The underside of a toy robot's head, which also carries the head on its neck. The buyer wants it see-through blue. It must survive table-height falls.

Origin between the eyes, y back, z up, mm.

- *Head shell:* rim at z = 4, 73 wide at y = 16, 65 at the back, y = 45. Bosses at x = ±19, y = 31 end at z = -3 with 3.7 × 0.9 spigots and pilots for 2.2 screws. Its face plate hangs in front, 1.8 thick. The plate's front lies at y = -3.6 at the origin's height, curves back at a radius of 65 and leans back 20° going up; its lower edge is at z = -7.7 in the middle and -12 at x = ±16 to ±23.
- *Neck:* a 4.8 pin along x at y = 8.8, z = -29.2, through two 7.8 square beams with inner faces at x = ±4.1. The pin's 5.9 × 1.6 collar at x = -4 and its 5.1 bead at x = 3.6 sink into the part's sides. The beams' ends lie 3.9 from the pin at x = ±8, fall away 0.07 to either side, and face 57° back from vertical. The head must not nod.
- *Light board:* lower edge at z = -5, y = 17 to 18.6; must not drop.
- *Leads:* three 1.4 wires enter from below; a tug must not reach the solder.

The head weighs 0.5 N. 60,000 a year; three slides at most.

Clear blue and hard knocks together point to tinted polycarbonate, injection moulded.

The body is a shallow faceted tray that meets the shell at z = 4 and stops 0.15 mm behind the face plate, with a chin below it. Two wells bring the screws up to the bosses from below, with their heads sunk about 6 mm; they still show through the clear blue.

A lug 7.8 mm wide goes down between the neck beams with 0.2 mm on each side and takes the pin. One pin alone would let the head nod. So the lug has a shoulder, 1.65 mm thick and nearly 22 mm wide, that lies over both beam ends. With the usual gap of 0.1 mm, its draft would make the play 0.18 mm at x = ±8, and the head could nod 2.7° each way, 1.4 mm at the eyes. So the shoulder's face toward the beams lies 0.15 mm nearer the pin, which leaves 0.03 mm, or 0.5° and 0.3 mm at the eyes. Mouldings vary by more than that, so the toolmaker at first leaves this face short, and then cuts the tool to suit the first moulded beams. The lug is hollowed from inside. A hollow that ended above the pin would leave a lump 4.8 mm thick behind the pin hole, three times the wall, where clear polycarbonate sinks or forms bubbles. So the hollow goes on there, from y = 12.5 to 13.6, down to z = -28.5, which leaves about 3 mm, twice the wall.

Polycarbonate cracks from sharp inner corners in a fall. So the lug has a radius of 1 mm where it meets the tray and 0.3 mm where it meets the shoulder. The smaller one clears the beams' edges by 0.06 mm; one of 0.5 mm would touch them. The core that forms the hollow has its edges rounded to 0.3 mm in the tool, which the model leaves out.

Two ribs stop 0.1 mm under the light board. The wires are threaded through a 3 mm hole and pushed sideways into a 1.3 mm slot, which pinches them. Two slides form the lug and its pin hole, a third the ring on its front.

The part in FreeCAD (millimetres):

```python
"""Jaw. The head's blue underside with the chin and the neck lug."""

import math
import FreeCAD as App
import Part
from FreeCAD import Vector

PITCH = 8
BEAM = 7.8  # along a hole
HOLE = 4.9
RECESS, RECESS_DEPTH = 6.2, 0.8
DRAFT, CORE_DRAFT = 1, 0.6
WALL = 1.5
PLAY = 0.1
SCREW_HOLE = 2.5
SCREW_WELL = 4.7
WELL_BOSS = 6.9
SPIGOT = 3.7
SCREW_SEAT = 2.4  # from a joint face to the screw's head
BOX_AT, BOX_TILT = (0, 43.4, 74.8), 45
CHEST_Y = -2 * PITCH
NECK_Z = 4 * PITCH
HEAD_AT, HEAD_TIP = (0, 40, 135.5), 12
FACE_Y, FACE_R, FACE_RAKE, FACE_WALL = -3.6, 65, 20, 1.8
HEAD_SEAM, HEAD_FRONT, HEAD_BACK = 4, -10, 45  # the seam's z; the front's and the back's y
JAW_ROWS = [
    (HEAD_FRONT, [(36.4, 4), (36, -4.6), (30, -10.8), (22.5, -14), (14, -16)]),
    (16, [(37.4, 4), (37, -5.6), (30.5, -11.4), (22.5, -14.2), (14, -16)]),
    (38, [(35.4, 4), (34.6, -3), (29, -9), (21.5, -12), (13, -13.5)]),
    (HEAD_BACK, [(32.6, 4), (31.6, -1.5), (27, -6.5), (20, -9), (12, -10.5)]),
]
CHEEKS = [(9.8, -7.7), (15.7, -12), (22.6, -12), (29.6, -9.4), (35, -3.6), (35.3, 4)]  # the face's lower edge
NECK_RING, NECK_RING_BORE = 7, 4.4
TRAY_ROUND, SHOULDER_ROUND, ROUND_SINK = 1, 0.3, 0.02  # radii where the lug meets tray and shoulder; they run so far into the faces that they join
HEAD_SCREWS, HEAD_JOINT = [(-19, 31), (19, 31)], -3
LIGHT_Y = 17
LIGHT_Z = (-5, 7)
LEAD_HOLE, LEAD_HOLE_AT, CLEAT_TOP = 3, (-4, 24), -11
BOARD = 1.6
WIRE = 1.4
X, Z = Vector(1, 0, 0), Vector(0, 0, 1)
SIDES = (-1, 1)
XY = App.Placement()
XZ = App.Placement(Vector(), App.Rotation(X, 90))  # x along x, y along z, normal -y
YZ = App.Placement(Vector(), App.Rotation(Vector(1, 1, 1), 120))  # x along y, y along z, normal +x


def slope(angle):
    return math.tan(math.radians(angle))


def outline(points):
    """A polygon."""
    corners = [Vector(x, y, 0) for x, y in points]
    return Part.Face(Part.makePolygon(corners + corners[:1]))


def both_halves(points):
    """The corners of an outline that is symmetric about x = 0, from those of its right half."""
    return [*points, *[(-x, y) for x, y in reversed(points)]]


def pad(points, z0, z1, on=XY):
    """Extrudes a polygon from z0 to z1 above the plane."""
    face = outline(points)
    face.translate(Vector(0, 0, z0))
    return face.extrude(Vector(0, 0, z1 - z0)).transformed(on.toMatrix())


def disc(d, at, z0, z1, draft=DRAFT, on=XY):
    """A round pad, d across at z0; it narrows on the way to z1 by its draft."""
    height = abs(z1 - z0)
    foot, way = Vector(at[0], at[1], z0), Vector(0, 0, z1 - z0)
    if draft:
        solid = Part.makeCone(d / 2, d / 2 - height * slope(draft), height, foot, way)
    else:
        solid = Part.makeCylinder(d / 2, height, foot, way)
    return solid.transformed(on.toMatrix())


def block(x0, x1, y0, y1, z0, z1, draft=DRAFT, on=XY):
    """A rectangular pad; it narrows on the way from z0 to z1 by its draft."""
    (x0, x1), (y0, y1) = sorted((x0, x1)), sorted((y0, y1))
    ends = []
    for z, d in ((z0, 0), (z1, abs(z1 - z0) * slope(draft))):
        corners = [Vector(x0 + d, y0 + d, z), Vector(x1 - d, y0 + d, z), Vector(x1 - d, y1 - d, z), Vector(x0 + d, y1 - d, z)]
        ends.append(Part.makePolygon(corners + corners[:1]))
    return Part.makeLoft(ends, True, True).transformed(on.toMatrix())


def stadium(a, b, width, z0, z1, draft=DRAFT):
    """A bar along x with round ends about the points a and b; it narrows on the way from z0 to z1 by its draft."""
    (x0, y), x1 = a, b[0]
    ends = []
    for z, r in ((z0, width / 2), (z1, width / 2 - abs(z1 - z0) * slope(draft))):
        p0, p1, p2, p3 = Vector(x0, y - r, z), Vector(x1, y - r, z), Vector(x1, y + r, z), Vector(x0, y + r, z)
        ends.append(Part.Wire([
            Part.LineSegment(p0, p1).toShape(),
            Part.Arc(p1, Vector(x1 + r, y, z), p2).toShape(),
            Part.LineSegment(p2, p3).toShape(),
            Part.Arc(p3, Vector(x0 - r, y, z), p0).toShape(),
        ]))
    return Part.makeLoft(ends, True, True)


def coved(points, r, count, z0, z1, on=XY):
    """A polygonal pad with a hollow of radius r about each of its first corners, for the radii at a root."""
    solid = pad(points, z0, z1, on)
    for at in points[:count]:
        solid = solid.cut(disc(2 * r, at, z0, z1, 0, on))
    return solid


def bore(d, at, z0, z1, on=XY):
    """The room of a cored hole, d across at z0, that widens toward its mouth at z1."""
    return disc(d, at, z0, z1, -CORE_DRAFT, on)


def pin_hole():
    """The room of the kit's pin hole along z, with a recess at each end for a pin's collar or barb."""
    floor, top = BEAM / 2 - RECESS_DEPTH, BEAM / 2 + PLAY
    half = [(HOLE / 2 + floor * slope(CORE_DRAFT), floor), (RECESS / 2 - (top - floor) * slope(DRAFT), floor), (RECESS / 2, top), (0, top)]
    profile = [(HOLE / 2, 0), *half, *[(r, -z) for r, z in reversed(half)], (HOLE / 2, 0)]
    return Part.Face(Part.makePolygon([Vector(r, 0, z) for r, z in profile])).revolve(Vector(), Z, 360)


def screw_well(at, joint, skin):
    """The holes of the well in which a screw's head lies, open to the outside at skin."""
    way = 1 if skin > joint else -1
    return [
        bore(SCREW_WELL, at, joint + way * SCREW_SEAT, skin + way),
        bore(SCREW_HOLE, at, joint, joint + way * SCREW_SEAT),
        bore(SPIGOT + PLAY, at, joint + way, joint - way * PLAY),
    ]


def face_back(depth=0):
    """All that lies behind the face, which is curved in plan and raked; depth moves it back."""
    raked = App.Placement(Vector(0, FACE_Y + depth, 0), App.Rotation(X, -FACE_RAKE))
    return disc(2 * FACE_R, (0, FACE_R), -70, 70, 0, raked)


def head_loft(rows, wall=0, past=0):
    """The jaw as a faceted solid along y; with a wall, the room inside, which runs past the seam."""
    sections = []
    for y, corners in rows:
        section = outline(both_halves([(corners[0][0], HEAD_SEAM + wall + past)] + corners[1:]))
        if wall:
            section = section.makeOffset2D(-wall, join=2)
        at = App.Placement(Vector(0, y - wall * (y == HEAD_BACK), 0), XZ.Rotation)
        sections.append(section.Wires[0].transformed(at.toMatrix()))
    body = Part.makeLoft(sections, True, True)
    lean = slope(2) * 30  # the back wall's draft
    back = [(HEAD_BACK - wall + lean / 10, HEAD_SEAM + 3), (HEAD_BACK - wall - lean, HEAD_SEAM - 30), (60, HEAD_SEAM - 30), (60, HEAD_SEAM + 3)]
    return body.cut(pad(back, -50, 50, YZ))


BOX = App.Placement(Vector(*BOX_AT), App.Rotation(X, -BOX_TILT))
HEAD = App.Placement(Vector(*HEAD_AT), App.Rotation(X, HEAD_TIP))

# where the neck pin lies, in the head's own frame
neck = HEAD.inverse() * BOX * App.Placement(Vector(0, CHEST_Y, NECK_Z), App.Rotation())
pivot, floor = neck.Base, JAW_ROWS[0][1][-1][1]

chin = disc(2 * FACE_R, (0, FACE_R + FACE_Y - 2.6), floor, CHEEKS[0][1] - 0.15, 3)
chin = chin.cut(disc(2 * FACE_R, (0, FACE_R + FACE_Y - 0.4), floor, 0, -1))
notch = [(CHEEKS[0][0] - 0.2, CHEEKS[0][1] - 0.15), (CHEEKS[1][0] - 0.1, CHEEKS[1][1] - 0.15), (CHEEKS[2][0], CHEEKS[2][1] - 0.15), (22.4, -13.9), (14, floor + PLAY)]
chin = chin.common(pad(both_halves(notch), -20, 20, XZ))

jaw = head_loft(JAW_ROWS)
jaw = jaw.cut(head_loft(JAW_ROWS, WALL + PLAY, 1))
jaw = jaw.common(face_back(FACE_WALL + 0.15))
front_air = Part.makeBox(100, 50, 1 - floor, Vector(-50, -30, floor - 1))
front_air = front_air.cut(disc(2 * FACE_R, (0, FACE_R + FACE_Y - 2), floor - 1, 0, 0))
jaw = jaw.cut(front_air)
jaw = jaw.fuse(chin).removeSplitter()

# the lug's shoulders lie over the ends of the neck beams, to keep the head from nodding
near = PITCH / 2 - 0.15  # from the pin to the shoulder's face, whose draft adds 0.08 over the beams' middles
shoulder = [neck.multVec(Vector(0, BEAM / 2, z)) for z in (near, PITCH / 2 + WALL)]
lug = [(pivot.y - BEAM / 2, pivot.z), *[(at.y, at.z) for at in shoulder], (pivot.y + 7.2, floor + 1), (pivot.y - 5, floor + 1)]
jaw = jaw.fuse(pad(lug, -BEAM / 2, BEAM / 2, YZ)).removeSplitter()
for side in SIDES:
    jaw = jaw.fuse(block(-BEAM / 2, BEAM / 2, near, PITCH / 2 + WALL, 0, side * (2 * PITCH + BEAM - 2) / 2, CORE_DRAFT, neck * YZ)).removeSplitter()
jaw = jaw.fuse(disc(BEAM, (pivot.y, pivot.z), -BEAM / 2, BEAM / 2, 0, YZ)).removeSplitter()

# the radius between lug and tray, whose underside rises behind the lug
r = TRAY_ROUND
wide, low, high = BEAM / 2 + r - ROUND_SINK, floor - r + ROUND_SINK, floor + 0.5
front, back = pivot.y - 4.8 - r, pivot.y + 7.1 + r
root = coved([(-wide, low), (wide, low), (wide, high), (-wide, high)], r, 2, -20, 0, XZ)
root = root.common(coved([(front, low), (back, low + 0.1), (back, high), (front, high)], r, 2, -BEAM, BEAM, YZ))
jaw = jaw.fuse(root).removeSplitter()

# the radius between lug and shoulder, kept within the lug's outline
r = SHOULDER_ROUND
wide, lean = BEAM / 2 + r - ROUND_SINK, BEAM / 2 * slope(CORE_DRAFT) + ROUND_SINK
low, high, front = near + lean - r, PITCH / 2 + WALL - lean + r, lean - BEAM / 2 - r
root = coved([(-wide, low), (wide, low), (wide, high), (-wide, high)], r, 4, -6, 6, neck * XZ)
root = root.common(coved([(-wide, front), (wide, front), (wide, BEAM), (-wide, BEAM)], r, 2, 0, PITCH, neck))
root = root.common(pad([(y - 0.05, z + 0.05) for y, z in lug], -BEAM, BEAM, YZ))
jaw = jaw.fuse(root).removeSplitter()

ring = App.Placement(pivot, XZ.Rotation)
jaw = jaw.fuse(disc(NECK_RING, (0, 0), 0, 4.8, on=ring)).removeSplitter()
jaw = jaw.cut(bore(NECK_RING_BORE, (0, 0), 3.5, 5, ring))
jaw = jaw.cut(block(-2.3, 2.3, pivot.y - 2.5, pivot.y + 5, floor + 2, pivot.z + 4.6))
jaw = jaw.cut(block(-2.3, 2.3, pivot.y + 3.4, pivot.y + 5, floor + 2, pivot.z + 0.7))  # the hollow goes on behind the pin hole, where a lump would sink
jaw = jaw.cut(pin_hole().transformed(App.Placement(pivot, YZ.Rotation).toMatrix()))

for side in SIDES:
    jaw = jaw.fuse(block(side * 9.4, side * 10.6, LIGHT_Y - 2, LIGHT_Y + BOARD + 2, LIGHT_Z[0] - PLAY, floor + 1.2, -CORE_DRAFT))
for at in HEAD_SCREWS:
    jaw = jaw.fuse(disc(WELL_BOSS, at, HEAD_JOINT, -12.4, -CORE_DRAFT))
    for hole in screw_well(at, HEAD_JOINT, floor):
        jaw = jaw.cut(hole)

# a cleat: the lead's cores are threaded through the hole and pushed into the slot, which pinches them
slot = LEAD_HOLE_AT, (WIRE + PLAY, LEAD_HOLE_AT[1])
jaw = jaw.fuse(stadium(*slot, WIRE + 2 * WALL, floor + 2, CLEAT_TOP))
jaw = jaw.fuse(disc(LEAD_HOLE + 2 * WALL, LEAD_HOLE_AT, floor + 2, CLEAT_TOP)).removeSplitter()
for end in (floor, CLEAT_TOP):
    jaw = jaw.cut(stadium(*slot, WIRE - PLAY, floor + 1.6, end, -CORE_DRAFT))
    jaw = jaw.cut(bore(LEAD_HOLE, LEAD_HOLE_AT, floor + 1.6, end))

result = jaw.removeSplitter()
Part.show(result)
```
